- Lever that opens a helium valve in a cryopump's drive; two per pump, 2,400 a year.
- Datum: the pivot's axis, with x toward the valve and y up.
- Pivot: a 5 mm pin in a lined bush, 7 mm outside and 5 long.
- Cam: a ball bearing, 37 mm outside and 7 wide, below the lever. Its centre circles at 1.5 mm radius about the point (17, -36).
- Valve stem: 3 mm tip at x 32, resting at y 2. It needs at least 1.8 mm of lift, with 1 mm of lash when the cam is at mid height.
- Room: 6.3 mm along the pin. A bracket lies 7 mm above the pivot.
- Load: 100 N at the stem, 72 times a minute for three years.
- Dry helium, with no lubricant on the contact faces.

With the cam at 17 mm and the stem at 32 mm from the pivot, 1.5 mm of throw becomes 1.5 x 32 / 17 = 2.8 mm. Less 1 mm of lash, that is the 1.8 mm of lift wanted. As the lever rises, the cam's arm shortens, so the real lift is about 2.3 mm.

At full lift the cam's arm is down to about 13.5 mm, which puts 100 x 32 / 13.5 = 237 N on the bearing. Bending is only about 5 MPa where the lever meets it, because the body is 18.5 mm deep there just to reach down to the cam. Contact matters more: on 6 mm of width it is about 280 MPa, dry, 114 million times. So I use 440C, hardened, with heel and pad ground.

The heel is a flat 17.5 mm below the pivot and some 12.5 mm long. As the lever tilts, the contact wanders about 3.5 mm each way and stays on it. The pad's top is at y 1, which gives the lash.

The outline is laser-cut from plate with grinding stock. The 7 mm bore takes the bush, and the hub's top at y 6 lies 1 mm under the bracket, and still clears it by 0.6 mm when the lever tilts.

CAD program (FreeCAD, mm):

```python
"""Rocker."""

import FreeCAD as App
import Part
from FreeCAD import Vector

MOTOR_Z = 150
PLATE_Z = 197
CAM_BEARING = (25, 28.8, 37, 7)
VALVE_STEM_START = -9
LASH = 1
ROCKER_T = 6
ROCKER_HUB = 6
ROCKER_PAD = 1
PIVOT_Z = PLATE_Z + VALVE_STEM_START - LASH - ROCKER_PAD
HEEL = MOTOR_Z + CAM_BEARING[2] / 2 - PIVOT_Z
ROCKER_OUTLINE = [(-7, -4), (10, HEEL), (24, HEEL), (38, -6), (38, ROCKER_PAD), (14, ROCKER_PAD), (4, ROCKER_HUB), (-7, ROCKER_HUB)]  # off its cam it hangs with its tail on the bracket
ROCKER_HOLES = [("ream", 7, ROCKER_T, [(0, 0, ROCKER_T / 2)], (0, 0, -1))]  # kind, d, depth, places, along


def drill(shape, table):
    """Cuts a table of holes in the part being built."""
    for kind, d, depth, places, along in table:
        for p in places:
            shape = shape.cut(Part.makeCylinder(d / 2, depth, Vector(*p), Vector(*along)))
    return shape


points = [Vector(x, y, -ROCKER_T / 2) for x, y in ROCKER_OUTLINE]
side = Part.Face(Part.makePolygon(points + points[:1]))
rocker = side.extrude(Vector(0, 0, ROCKER_T))
corners = [e for e in rocker.Edges if abs(e.CenterOfMass.z) < 0.01]
rocker = rocker.makeFillet(2, corners)
rocker = drill(rocker, ROCKER_HOLES)

result = rocker
Part.show(result)
```
